- Closes the top of a robot's upper arm, keeps belt dust inside, and is wiped with alcohol.
- Datum: the rim of the arm's tub. Its outline is 55.5 mm in radius round the shoulder and 38 mm round the elbow, 178 mm apart, with straight sides.
- At the shoulder a drive bridge stands 1 mm above the rim. It has two legs across the arm, 38 mm wide, and two tails to the rear, 24 mm wide, all out to 53 mm radius.
- Its 14 mm wide nose holds a hose fitting toward the elbow. It ends 40 mm from the shoulder's axis and stands up to 0.6 mm above the rim.
- At the elbow a neck, 56 mm across, turns through the lid. A fan draws air in round it; the gap must be narrow but never touch.
- The folded forearm passes 4.5 mm above the rim.
- No load but handling. Yearly number: 300.

The forearm leaves 4.5 mm. A 3 mm lid keeps 1.5 mm of that free and is still thick enough to be hollowed where something stands above the rim.

Over the bridge the underside is cut 1.5 mm deep, to the bridge's own outline with 0.25 mm of play, at the ends of its legs and tails too. There the recess goes out to 53.25 mm radius; at the bridge's own 53 mm the lid could jam and stay off the rim. The bridge rises 1 mm, so 0.5 mm stays free and the lid then lies on the rim alone. A second recess of that depth, 20 mm wide, runs out to 58 mm from the shoulder's axis, over the hose fitting and the start of its hose. Half the thickness remains above both.

These recesses are why I mill the lid from 6061 aluminium; a plain laser-cut sheet could not have them.

The elbow's opening is 56.5 mm, which leaves a gap of 0.25 mm round the neck for the air. Ten countersunk M2 screws near the edge hold the lid, with no heads for the forearm to catch. The top edge is bevelled by only 0.5 mm, because the heads reach to 0.76 mm from the edge. Out of a bevel of 1.2 mm their rims would stand up to 0.4 mm, where a cloth can catch. One of 0.7 mm would clear them by just 0.06 mm, less than a bevel may stray in milling; 0.5 mm leaves 0.26 mm.

The part in OpenSCAD (millimetres):

```openscad
// Upper arm lid.

$fn = 180;

NECK_GAP = 0.25;
LINK = 178;  // between the joints of each link
SHOULDER_R = 55.5;
JOINT_R = 38;
LID_T = 3;
LID_BEVEL = 0.5;  // stays outside the screws' countersinks
NECK_D = 56;
GAP = 0.5;
LID_SCREW_EDGE = 3;
ARM_LID_X = [71, 150];
SHOULDER_LID_ANGLES = [118, 180, -118];
ELBOW_LID_ANGLES = [88, 0, -88];
LID_RECESS = 1.5;  // over the bridge and over the hose on its nose
LID_NOSE_RECESS = [48, 20];  // over the bridge's nose and its hose: length, width
BRIDGE_TAIL_W = 24;
BRIDGE_TAIL_ANGLE = 149;
BRIDGE_W = 38;
BRIDGE_R = 53;
BRIDGE_NOSE = [33, 14];  // holds the hose fitting: length from the shoulder's axis, width
SCREW_M = 2;
CLEARANCE = 2.4;  // for the M2 screws
POCKET_R = 6.5;  // the bridge's inside corners; those of the recess have 3.5, for a cutter of 6
BOTH = [-1, 1];
eps = 0.01;

function polar(r, angle) = [r * cos(angle), r * sin(angle)];

function on_circle(pcd, angles, centre = [0, 0]) =
    [for (a = angles) centre + polar(pcd / 2, a)];

ARM_LID_HOLES = concat(
    on_circle(2 * (SHOULDER_R - LID_SCREW_EDGE), SHOULDER_LID_ANGLES),
    on_circle(2 * (JOINT_R - LID_SCREW_EDGE), ELBOW_LID_ANGLES, [LINK, 0]),
    [for (x = ARM_LID_X, side = BOTH)
        [x, side * (SHOULDER_R - LID_SCREW_EDGE - (SHOULDER_R - JOINT_R) * x / LINK)]]
);

// A hole through the lid, countersunk from its top.
module countersink(m, through) {
    translate([0, 0, -through - eps])
        cylinder(h = through, d = CLEARANCE);
    translate([0, 0, -0.62 * m])
        cylinder(h = 0.62 * m + eps, r1 = m / 2, r2 = 1.12 * m + eps);
}

// A slot along x, between the centres of its round ends.
module channel(x0, x1, width) {
    hull()
        for (x = [x0, x1])
            translate([x, 0])
                circle(d = width);
}

// A disc with a bevelled top edge.
module bevelled_disc(r) {
    cylinder(h = LID_T - LID_BEVEL, r = r);
    translate([0, 0, LID_T - LID_BEVEL])
        cylinder(h = LID_BEVEL, r1 = r, r2 = r - LID_BEVEL);
}

// Two wide legs across the arm carry its torque, and two tails its droop.
module bridge_plan(r, play) {
    offset(r = -POCKET_R) offset(delta = POCKET_R) {
        offset(r = 4 - play) offset(delta = play - 4)
            intersection() {
                union() {
                    square([BRIDGE_W + play, 2 * SHOULDER_R], center = true);
                    for (side = BOTH)
                        rotate(side * BRIDGE_TAIL_ANGLE)
                            translate([0, -(BRIDGE_TAIL_W + play) / 2])
                                square([SHOULDER_R, BRIDGE_TAIL_W + play]);
                }
                circle(r);
            }
        translate([0, -(BRIDGE_NOSE[1] + play) / 2])
            square([BRIDGE_NOSE[0], BRIDGE_NOSE[1] + play]);
    }
}

module lid() {
    difference() {
        hull() {
            bevelled_disc(SHOULDER_R);
            translate([LINK, 0, 0])
                bevelled_disc(JOINT_R);
        }
        translate([LINK, 0, -eps])
            cylinder(h = LID_T + 2 * eps, d = NECK_D + 2 * NECK_GAP);
        translate([0, 0, -eps])
            linear_extrude(LID_RECESS + eps)
                union() {
                    bridge_plan(BRIDGE_R + GAP / 2, GAP);  // the same play at the ends as along the sides
                    channel(0, LID_NOSE_RECESS[0], LID_NOSE_RECESS[1]);
                }
        for (p = ARM_LID_HOLES)
            translate([p[0], p[1], LID_T])
                countersink(SCREW_M, LID_T);
    }
}

lid();
```
